A garden machine's loose outer shell sits on four ball studs. Please design the piece between ball and shell. Take the ball's centre as origin, z up.

- Ball: 10 mm, steel, on a 5.5 mm neck that comes from below.
- Seat in the shell: a straight bore of 14.8 mm from z −4.5 to z 7.2. Above it the bore narrows to 13 mm, which leaves a ledge.
- The stud leans up to 22° any way while the shell stays level.
- Each carries a quarter of the shell, about 4 N. Separate catches take over when the machine is lifted.
- The shell is pushed on and pulled off by hand for service, and the piece must then stay in the shell.

Wet, dusty, sunny and frosty surroundings. 80,000 a year.

Rubber does both jobs here: it snaps over the ball and grips the bore without a fastener. EPDM lasts outdoors and is pressed in a simple mould, then stripped off the core's ball.

The hollow is 10.1 mm across for the 10 mm ball. Its throat, 3 mm below the centre, is 8.1 mm, so the rubber stretches by almost a quarter to let the ball in or out by hand. Below the throat the mouth flares to 11.6 mm. That guides the ball in and gives the neck room to lean; it only touches the soft lip at the very end of the 22°.

The outside is 15 mm, a light squeeze in the 14.8 mm bore, with two barbs of 15.8 mm. They slope on their upper side, so the socket slides up easily and resists being pulled down. The top is bevelled to enter the bore and ends against the ledge.

CAD program (CadQuery, mm):

```python
"""Shell socket. A rubber cup that snaps over a ball stud; two barbs, drawn unsqueezed, hold it in the shell. The ball's centre is the origin."""

import cadquery as cq

STUD_BALL_R = 5
SHELL_SOCKET_R, SHELL_SOCKET_Z = 7.4, (-4.5, 7.2)  # from the ball's centre


low, high = SHELL_SOCKET_Z
barbs = [(SHELL_SOCKET_R + out, z + up) for z in (-2.5, 1.5) for out, up in ((0.1, -0.4), (0.5, 0), (0.1, 2))]
cup = (
    cq.Workplane("XZ")
    .polyline([
        (0, -3),
        (4.1, -3),
        (5.8, low),
        (SHELL_SOCKET_R + 0.1, low),
        *barbs,
        (SHELL_SOCKET_R + 0.1, high - 1),
        (SHELL_SOCKET_R - 0.5, high),
        (0, high),
    ])
    .close()
    .revolve(360, (0, 0, 0), (0, 1, 0))
    .cut(cq.Workplane("XY").sphere(STUD_BALL_R + 0.05))
)

result = cup
```
